The table of a boring machine hangs on a steel screw, M12 x 1.75, turned by hand. Your part is the fixed nut on the column that holds this screw.

Use the column's front face as datum. The screw's axis is upright, 14 mm in front of it. The column has a pocket 48 wide, 24.5 high and 3 deep; its lower ledge is there to carry load, but only the middle 28 mm of it, as the corners are relieved. Two M6 threads, 13 deep, sit in the pocket's floor at ±15 from the axis, 12 above the ledge. The table's slide passes over the nut, with a channel 48 wide and 26 deep.

The pull on the nut is 2.5 kN straight down while a board is clamped. The screw turns only when the table is set, without that force, and gets oil once a month. 300 a year.

The nut must hold 2.5 kN, and wear before the steel screw does. Bronze CuSn12 suits both. A block squared from bar on the mill gives flat faces for the pocket.

It measures 46 x 24 x 27 mm. The 24 mm height fits the pocket and gives nearly 14 turns of thread: about 450 mm² of flank, or 5.6 MPa. Set 3 mm into the column, it stands 24 mm proud and clears the slide's channel by 2 mm.

The ledge takes the pull, 2,500 / (28 x 3) = 30 MPa, so the screws aren't sheared. They only stop the nut from tipping: the thread is 15.5 mm in front of the ledge's middle, which makes 39 N·m, or 1.6 kN on each M6 screw 12 mm above the ledge.

The screws go through 6.6 mm holes, and their heads are sunk 6.5 mm so that the slide passes over them.

The part in OpenSCAD (millimetres):

```openscad
// Height nut. x = 0 is the pocket's floor, 3 mm behind the column's front face; +x points forward, away from the column.
// z is up, and z = 0 is the middle of the nut's height, 12 mm above the ledge.

$fn = 96;

eps = 0.01;

CLEAR_M6 = 6.6;
SINK_M6 = [11, 6.5];  // diameter, depth
BLOCK_T = 27;
BLOCK_W = 46;
BLOCK_H = 24;
BLOCK_BOLT_Y = 15;
LEDGE = 3;
LIFT_D = 12;
LIFT_OFFSET = 14;
NUT_OFFSET = LIFT_OFFSET + LEDGE;

module screw_block(axis) {
    difference() {
        translate([0, -BLOCK_W / 2, -BLOCK_H / 2])
            cube([BLOCK_T, BLOCK_W, BLOCK_H]);
        translate([axis, 0, 0])
            cylinder(d = LIFT_D, h = BLOCK_H + 2 * eps, center = true);
    }
}

// Clearance hole and head sink, going in from the front face along -x, toward the column.
module bolt_hole() {
    rotate([0, -90, 0]) {
        translate([0, 0, -eps])
            cylinder(d = CLEAR_M6, h = BLOCK_T + 2 * eps);
        translate([0, 0, -eps])
            cylinder(d = SINK_M6[0], h = SINK_M6[1] + eps);
    }
}

difference() {
    screw_block(NUT_OFFSET);
    for (s = [-1, 1])
        translate([BLOCK_T, s * BLOCK_BOLT_Y, 0])
            bolt_hole();
}
```
